- A tie between the crowns of two arched frames in an underwater vehicle. It keeps the aft one upright when the lifting sling leans.
- Datum: hull axis for z, centre line for x.
- The frames' facing sides are 565 mm apart.
- At each end two M10 screws arrive at x 0, z 159 and 199, and reach 20 mm past the frame's face.
- The lifting eye stands over the aft frame, with its ring's centre at z 322. It pulls with 10 kN, leaning 7.5 degrees fore or aft.
- Room: a pressure vessel below reaches z 80; the skin lies at z 280. Between them the tie lies in a slot in the buoyancy foam, 24 mm wide, with its floor at z 128. The block that holds the lifting eye overhangs the tie's aft 12 mm, with its underside at z 228.
- Sea water to 50 m; one needed a year.

The lean gives 10 kN × 0.13 = 1.3 kN along the vehicle. It acts 143 mm above the middle of the screws, so the tie must also resist 186 N·m of bending.

A plain bar of 6061-T6, 20 × 80 mm and sawn to 565 mm, does this. Its stress is 186,000/(20 × 80²/6) = 9 MPa. Strength doesn't set the section; the screws do. An M10 thread in the end of a 20 mm bar has 5 mm of metal on each side, and 80 mm of height leaves 15 mm beyond each screw.

With the screws 40 mm apart, the bending puts 186/0.04 = 4.7 kN on one of them. The threads are 23 mm deep for the 20 mm that the screws reach, so they clamp before they bottom.

The ends must be square, because they set the frames parallel. The bar is drilled, tapped and hard anodised, with the threads masked.

The part in build123d (millimetres):

```python
"""Spine."""

from collections import namedtuple
from build123d import *

PLATE = 15
SADDLES_Y = (852, 1432)
SPINE_T, SPINE_Z, SPINE_SCREWS_Z = 20, (139, 219), (159, 199)  # it ties the crowns of the bows together, and takes the lean of the sling
BLOCK_LEG = 25
PORT_THREAD = 12.7
POWER_THREAD = 19.05
PITCH = {3: 0.5, 4: 0.7, 5: 0.8, 6: 1, 8: 1.25, 10: 1.5, 12: 1.5, PORT_THREAD: 1.27, 16: 2, POWER_THREAD: 1.5875}
AHEAD = (0, 1, 0)
ASTERN = (0, -1, 0)
BASE = (Align.CENTER, Align.CENTER, Align.MIN)
Bore = namedtuple("Bore", "place d depth tap thread pitch sink reamed", defaults=(0, 0, 0, 0, False))


def spot(at, out):
    """A place on a face, with z pointing out of it."""
    return Location(Plane(at, z_dir=out))


def lift(z):
    return Pos(0, 0, z)


def within(parents, places):
    return [parent * place for parent in parents for place in places]


def seen_from(parent, places):
    return [parent.inverse() * place for place in places]


def tapped(places, size, thread, under=0, pitch=None, through=0):
    """Tapped holes that start so far under the places; through: the wall that they pass."""
    pitch = pitch or PITCH[size]
    thread = thread or through + 2.5 * pitch
    steps = 20 if size - pitch <= 13 else 4  # stock drills to the millimetre
    return [Bore(p * lift(-under), round((size - pitch) * steps) / steps, max(thread + 2.5 * pitch, through + 1), size, thread, pitch) for p in places]


def drill(bores, lofted=False):
    """Cuts the holes, with their threads, countersinks and drill points, from the part being built. Lofted faces are cut with spline tools."""
    tools = []
    for b in bores:
        r = b.d / 2
        mouth = [(b.sink / 2 + 1, 1), (r, r - b.sink / 2)] if b.sink else [(b.tap / 2, 1), (b.tap / 2, -b.thread), (r, -b.thread)] if b.tap else [(r, 1)]
        section = Face(Wire.make_polygon([(x, 0, z) for x, z in [(0, 1), *mouth, (r, -b.depth), (0, -b.depth - 0.6 * r)]]))
        tools.append(Solid.revolve(section, 360, Axis.Z).moved(b.place))
    add([tool.transform_geometry(Matrix()) for tool in tools] if lofted else tools, mode=Mode.SUBTRACT)


SPINE = Pos(0, sum(SADDLES_Y) / 2, 0)
BLOCK_SCREWS = [spot((0, SADDLES_Y[0] - PLATE / 2 - BLOCK_LEG, z), ASTERN) for z in SPINE_SCREWS_Z]
SPINE_SCREWS = [spot((0, SADDLES_Y[1] + PLATE / 2, z), AHEAD) for z in SPINE_SCREWS_Z]
SPINE_BORES = tapped(seen_from(SPINE, within(BLOCK_SCREWS, [lift(-BLOCK_LEG)]) + SPINE_SCREWS), 10, 23, PLATE)

with BuildPart() as part:
    with Locations(lift(SPINE_Z[0])):
        Box(SPINE_T, SADDLES_Y[1] - SADDLES_Y[0] - PLATE, SPINE_Z[1] - SPINE_Z[0], align=BASE)
    drill(SPINE_BORES)

result = part.part
```
